- Closes the back of a robot joint's motor, carries the shaft's rear bearing and brake, and supports the drive board.
- Needed: 200 a year.
- Datum: the face toward the motor; distances run rearward.
- Motor tube: bore 54.06 mm, outside 57 mm, ending at 5 mm. Three M2 screws pass radially through it at 2.5 mm, 120° apart.
- Bearing: 27 mm outside, 4 mm wide, at the datum. The 20 mm shaft ends at 7 mm.
- Brake: a 7 mm solenoid, 5.6 mm long, with an M4 nose 5 mm long, 18.5 mm off the axis. Its pin takes 65 N sideways.
- Toothed brake disc just ahead of the datum, 38.4 mm across. Three 1.1 mm motor leads pass outside it.
- Board: 48 mm across at 11 mm, three M2 screws on a 42.6 mm circle, with parts up to 5 mm tall facing the motor near its rim.
- The motor runs warm.

The housing must centre a bearing on the motor's bore, so both diameters are turned in 6061. The bays are then milled.

A 5 mm wall carries everything. Its rim is a 54.02 mm spigot, 0.02 mm clear of the tube all round, with three radial M2 threads. The bearing bore is 26.99 mm. Aluminium outgrows steel by about 11 millionths per kelvin, so this 0.01 mm grip lasts for some 34 K of warming. A 1 mm lip stops the bearing.

The solenoid screws straight into an M4 thread through the wall, which takes the pin's 65 N close to the disc.

Behind the wall a 1.5 mm shoulder, 57 mm across, stops on the tube's end. A 48 mm skirt runs on from it and holds the board 6 mm behind the wall. Three curved bays, 6.5 mm wide, give its parts room and leave a 1.5 mm rim and three lugs, 5.2 mm wide, for the M2 screws.

Each motor lead has its own 1.3 mm hole, 21 mm off the axis, clear of the disc. The mouths are eased to 2 mm to protect the insulation.

CAD program (OpenSCAD, mm):

```openscad
// Rear housing 70. The datum, its face toward the motor, lies at z = -44; rearward is -Z.

$fn = 180;
eps = 0.01;

SLIP = 0.02;
BOND = 0.03;
PRESS = 0.005;
PITCH = 0.4;  // M2
BEARING_W = 4;
BRAKE_T = 1.5;
SPACER_L = 1.5;
REAR_WALL = 5;
LUG_ANGLE = 90;
BRAKE_ANGLE = 150;
LEAD_ANGLE = 30;
BAY_W = 6.5;
// each motor lead has its own hole with eased mouths, so many degrees apart
LEAD_HOLE_D = 1.3;
LEAD_MOUTH_D = 2;
LEAD_PITCH = 8;

ring_l = 12;
stator_d = 54;
stack = 20;
shaft_d = 20;
board_d = 48;

stator_r = stator_d / 2;
housing_r = stator_r + 1.5;
shaft_r = shaft_d / 2;
bearing_r = 13.5;
pin_r = 18.5;
bearing_seat_r = bearing_r - PRESS;
board_r = board_d / 2;
lug_r = board_r - 2.7;
lead_r = board_r - 3;
room_r = lug_r - 2.4;
spigot = stator_r + BOND - SLIP;

// heights along the axis, from the output face back to the cover
hat_z = -ring_l;
flange_z = hat_z - 2;
floor_z = flange_z - 1;
stack_z = floor_z - 3;
brake_z = stack_z - stack - 3;
key_z = brake_z - BRAKE_T;
rear_z = key_z - SPACER_L;
wall_z = rear_z - REAR_WALL;
shaft_end = rear_z - 7;
magnet_z = shaft_end - 2;
board_z = magnet_z - 2;

REAR_SCREW_ANGLES = [0, 120, 240];

function polar(r, angle) = [r * cos(angle), r * sin(angle)];

// A hole along +Z from its mouth at z = 0.
module hole(d, depth, blind = false, thread = 0, pitch = 0, sink = 0) {
    core = (d - pitch) / 2;
    mouth = sink > 0
        ? [[0, -0.5], [sink / 2, -0.5], [sink / 2, 0], [d / 2, (sink - d) / 2]]
        : [[0, -0.5], [d / 2, -0.5]];
    end = !blind
        ? [[d / 2, depth + 0.3], [0, depth + 0.3]]
        : concat(thread > 0 ? [[d / 2, thread], [core, thread]] : [],
                 [[core, depth], [0, depth + 0.6 * core]]);
    rotate_extrude() polygon(concat(mouth, end));
}

module tapped_m2(length) {
    hole(2, length + 2 * PITCH, blind = true, thread = length, pitch = PITCH);
}

// An arc-shaped slot with round ends, from angle a to angle b.
module slot_arc(r, a, b, w) {
    n = 48;
    polygon(concat(
        [for (i = [0:n]) polar(r + w / 2, a + (b - a) * i / n)],
        [for (t = [5:5:175]) polar(r, b) + polar(w / 2, b + t)],
        [for (i = [0:n]) polar(r - w / 2, b + (a - b) * i / n)],
        [for (t = [185:5:355]) polar(r, a) + polar(w / 2, a + t)]
    ));
}

// Three bays that give the drive board's parts room between the screw lugs.
module bays() {
    r = board_r - 1.5 - BAY_W / 2;
    gap = (2.6 + BAY_W / 2) / r * 180 / PI;
    for (k = [0:2])
        rotate(LUG_ANGLE + 120 * k) slot_arc(r, gap, 120 - gap, BAY_W);
}

module rear_housing_profile() {
    polygon([
        [room_r, board_z],
        [board_r - 0.2, board_z], [board_r, board_z + 0.2],
        [board_r, wall_z - 1.5],
        [housing_r - 0.2, wall_z - 1.5], [housing_r, wall_z - 1.3],
        [housing_r, wall_z - 0.2], [housing_r - 0.2, wall_z],
        [spigot, wall_z],
        [spigot, rear_z - 0.3], [spigot - 0.3, rear_z],
        [bearing_seat_r + 0.3, rear_z], [bearing_seat_r, rear_z - 0.3],
        [bearing_seat_r, rear_z - BEARING_W],
        [shaft_r + 2, rear_z - BEARING_W],
        [shaft_r + 2, wall_z],
        [room_r, wall_z]
    ]);
}

module rear_housing_holes() {
    // radial screws into the spigot
    for (angle = REAR_SCREW_ANGLES)
        rotate(angle) translate([stator_r, 0, rear_z - REAR_WALL / 2])
            rotate([0, -90, 0]) tapped_m2(4.2);

    // drive board screws
    for (k = [0:2])
        rotate(LUG_ANGLE + 120 * k) translate([lug_r, 0, board_z]) tapped_m2(4.2);

    // brake pin
    rotate(BRAKE_ANGLE) translate([pin_r, 0, rear_z])
        rotate([180, 0, 0]) hole(4, REAR_WALL);

    // Where the three motor leads pass the rear wall; the holes keep them 0.8 or more outside the brake disc.
    for (k = [-1:1])
        rotate(LEAD_ANGLE + k * LEAD_PITCH) {
            translate([lead_r, 0, rear_z]) rotate([180, 0, 0])
                hole(LEAD_HOLE_D, REAR_WALL, sink = LEAD_MOUTH_D);
            translate([lead_r, 0, wall_z])
                hole(LEAD_MOUTH_D, 0.5, blind = true);
        }
}

difference() {
    rotate_extrude() rear_housing_profile();
    translate([0, 0, wall_z]) mirror([0, 0, 1])
        linear_extrude(wall_z - board_z + eps) bays();
    rear_housing_holes();
}
```
